Needed 400 times a year: the removable floor of a powered skate's rear motor bay, which also carries the control electronics. From the floor under the skate's middle, x to the right and y to the rear, in mm, the frame's lower edges lie at z 18 with M5 threads at x −205, −90 and 180, in two rows at y 77 and 217; the bay spans y 72 to 222 and x ±281, but gear shoes already close x 218 to 285 on both sides as far as y 86. A 120 × 90 circuit board stands on six press-in standoffs, 4.2 across, at x −261 and −181, y 92, 147 and 202; a 180 g radio receiver, 96 wide in x and 54 deep in y, sits flat on the pan, midway between its 4 mm press-in studs at (−166, 175) and (−58, 175); a motor hangs above the right half down to z 25.8, and any water that gets in must run out.

The pan carries well under a kilogram and hangs on six screws, so a flat sheet of 2 mm DC01 is enough. It is laser-cut and powder coated, and has no bends. Flat, it also stays clear of the motor by 7.8 mm and takes only 2 mm of the height under the frame.

Its two inner corners are cut away round the gear shoes, with 0.5 mm between them. The shoes and the pan can then come off separately.

The screw holes are 6.5 mm for M5, because the threads sit in a welded frame whose plates move a little. The holes for standoffs and studs must grip, so they are drilled and reamed after cutting. With press-in fixings the electronics can be mounted on the bench and go up with the pan.

Three 8 mm holes drain the bay. The rear one is at (−30, 185), 18 mm clear of the receiver's nearer ear. At (−140, 185), straight behind the front left one, it would lie under the receiver, which would cover it and leave only two to drain.

The part in CadQuery (millimetres):

```python
"""Rear pan. x and y are measured from the skate's middle; z = 0 is the pan's underside, 16 above the floor."""

import cadquery as cq

PLATE = 10
HALF_LENGTH = 222
OUTER_X = 271
CROSS_Y = 72
PAN_T, PAN_SCREW_X = 2, (-205, -90, 180)
DRAIN_D, DRAINS = 8, [(-140, 110), (-30, 185), (100, 110)]  # all clear of the receiver, which lies flat on the pan
END_Y = HALF_LENGTH - PLATE
OUTER_FACE = OUTER_X + PLATE
SHOE_HALF = 86
SHOE_X = (218, 285)
BOARD_AT = (-221, 147)
BOARD_POSTS = [(x, y) for x in (-55, 0, 55) for y in (-40, 40)]
RECEIVER_AT = (-112, 175)
RECEIVER_EARS = [(-54, 0), (54, 0)]
STUD_D, STANDOFF_D = 4, 4.2
COVER_HOLE = 6.5
PAN_SCREWS = [(x, y) for y in (CROSS_Y + PLATE / 2, END_Y + PLATE / 2) for x in PAN_SCREW_X]
BOARD_STANDOFFS = [(BOARD_AT[0] + y, BOARD_AT[1] - x) for x, y in BOARD_POSTS]
RECEIVER_STUDS = [(RECEIVER_AT[0] + x, RECEIVER_AT[1] + y) for x, y in RECEIVER_EARS]


def pan(*fixings):
    """Floor of a motor bay; the gear shoes close its two inner corners."""
    shoes = (
        cq.Workplane("XY")
        .pushPoints([(s * sum(SHOE_X) / 2, 0) for s in (1, -1)])
        .rect(SHOE_X[1] - SHOE_X[0] + 1, 2 * SHOE_HALF + 1)
        .extrude(PAN_T)
        .edges("|Z")
        .fillet(3)
    )
    part = (
        cq.Workplane("XY")
        .center(0, (CROSS_Y + HALF_LENGTH) / 2)
        .rect(2 * OUTER_FACE, HALF_LENGTH - CROSS_Y)
        .extrude(PAN_T)
        .edges("|Z")
        .fillet(3)
        .cut(shoes)
        .faces(">Z")
        .workplane(origin=(0, 0, 0))
    )
    for d, places in ((COVER_HOLE, PAN_SCREWS), (DRAIN_D, DRAINS), *fixings):
        part = part.pushPoints(places).hole(d)
    return part


result = pan((STANDOFF_D, BOARD_STANDOFFS), (STUD_D, RECEIVER_STUDS))
```
